The lowest drawer of a kitchen unit holds 10 kg, travels 380 mm and slides on the lower edges of its sides, of which this is the left; 2,000 are needed a year, for timber moisture of 8 to 13%. From the rear face of the drawer front and the track's level, the space is 174 mm high and 565 mm deep, the drawer's 4 mm bottom has its underside 10 mm up, and its 15 mm back starts 429 mm behind and must enter the side by 5 mm, as the bottom may. The front has seven dovetail sockets, 8 mm deep, 12 mm wide at the floor and flared 14°, centred from 12 mm up at 24.75 mm pitch; they open at the outer face, turn half-round 5.2 mm in and have their mouth edges rounded to 2 mm.

Height decides the material. Pine this tall would swell about 172.5 × 0.3% × 5 = 2.6 mm; 12 mm plywood hardly moves, so the side can be 172.5 mm high with 1.5 mm of play.

It runs 562 mm back from the front, 118 mm past the drawer's back. At full travel 182 mm is still behind the starting line, to hold the tail down. Both rear corners have a 3 mm chamfer, so they ride onto the tracks without catching.

Seven tails, 8 mm long and 11.8 mm wide at the tip, lock against the pull on the front. They are only 6 mm thick, because square corners fit no deeper in the half-round sockets. The root has the router's 2 mm radius.

The bottom's groove is 4.4 mm high and 5 mm deep, and the back's housing 15.2 mm wide and as deep, which leaves 7 mm of wood. The housing must suit the plywood's real thickness.

CAD program (FreeCAD, mm):

```python
"""Deep left side. Origin: in the drawer's middle, at the track's level, 11 mm in front of the drawer front's rear face."""

import math

import FreeCAD as App
import Part
from FreeCAD import Vector

WIDTH, HEIGHT = 400, 600
WALL = 25  # uprights and sides, flush inside so that the walls guide the drawers
OPENING = WIDTH - 2 * WALL
FRAME_D = 45
RAIL_H, THIN_H = 25, 15
FIT = 0.2  # room for glue
BOARD_T = 20
BOARD_PLAY = 1.5
BOARD_Z = HEIGHT - THIN_H - BOARD_PLAY - BOARD_T
STACK = ["Deep", "Middle", "Middle", "Top"]  # from the floor up
FRONT_H = {"Deep": 182, "Middle": 110, "Top": 85}
FRONT_GAP = 17
FRONT_T, LIP_T = 18, 7
CORE_T = FRONT_T - LIP_T
PLAY_X = 2
PLAY_Z = {"Deep": 1.5, "Middle": 2.5, "Top": 2}  # pine sides swell in height, plywood ones do not
BOX_W = OPENING - PLAY_X
SIDE_T, SIDE_L, END_T = 12, 570, 15  # drawer sides and backs
SIDE_LEAD = 3  # chamfer on their rear corners, which ride onto the rails
STROKE = 380  # a third of each side stays in the case
GROOVE_Z, GROOVE_W, GROOVE_D = 10, 4.4, 5  # for the bottom; the back's housing is as deep
TAIL_W, TAIL_L, TAIL_T, TAIL_FLARE = 12, 8, 6, 14  # machine-cut half-blind dovetails
TAIL_R = 2  # at the root, since the tails are routed lying flat
TAIL_EDGE = 12
TAILS = {"Deep": 7, "Middle": 4, "Top": 3}
BUTTON_T = 15
BUTTON_Y = FRAME_D + BUTTON_T
END_Y = BUTTON_Y + STROKE  # the sides run on behind the back, and carry the open drawer
TRACK_Z = [RAIL_H + sum(FRONT_H[size] + FRONT_GAP for size in STACK[:n]) for n in range(len(STACK))]
THIN_Z = [BOARD_Z - THIN_H, HEIGHT - THIN_H]
CEILING_Z = [z - RAIL_H for z in TRACK_Z[1:]] + THIN_Z[:1]
BOX_H = {size: top - z - PLAY_Z[size] for size, z, top in zip(STACK, TRACK_Z, CEILING_Z)}
TAIL_PITCH = {size: (BOX_H[size] - 2 * TAIL_EDGE) / (n - 1) for size, n in TAILS.items()}


def dovetail(fit):
    """One tail's outline, with a strip behind its root. Origin: middle of its root."""
    tip = (TAIL_W - fit) / 2
    root = tip - TAIL_L * math.tan(math.radians(TAIL_FLARE))
    points = [
        (-tip, -TAIL_L),
        (tip, -TAIL_L),
        (root, 0),
        (TAIL_W, 0),
        (TAIL_W, TAIL_R),
        (-TAIL_W, TAIL_R),
        (-TAIL_W, 0),
        (-root, 0),
        (-tip, -TAIL_L),
    ]
    return Part.Face(Part.makePolygon([Vector(0, y, z) for z, y in points]))


size = "Deep"
hand = -1

inner = BOX_W / 2 - SIDE_T
side = Part.makeBox(SIDE_T, SIDE_L - TAIL_L, BOX_H[size], Vector(inner, CORE_T, 0))
rear = [e for e in side.Edges if e.BoundBox.YMin > END_Y and e.BoundBox.ZLength < 1]
side = side.makeChamfer(SIDE_LEAD, rear)

tail = dovetail(FIT).extrude(Vector(-TAIL_T, 0, 0))
corners = [e for e in tail.Edges if all(abs(v.Y) < 1 and abs(v.Z) < TAIL_W / 2 for v in e.Vertexes)]
tail = tail.makeFillet(TAIL_R, corners)

# On the outer face, at a drawer's right corner.
tails = [
    tail.translated(Vector(BOX_W / 2, CORE_T, TAIL_EDGE + n * TAIL_PITCH[size]))
    for n in range(TAILS[size])
]
side = side.fuse(tails)

groove = Part.makeBox(GROOVE_D, SIDE_L, GROOVE_W, Vector(inner, CORE_T, GROOVE_Z))
housing = Part.makeBox(GROOVE_D, END_T + FIT, BOX_H[size], Vector(inner, END_Y, 0))
side = side.cut(groove).cut(housing).removeSplitter()

result = side if hand > 0 else side.mirror(Vector(0, 0, 0), Vector(1, 0, 0))
Part.show(result)
```
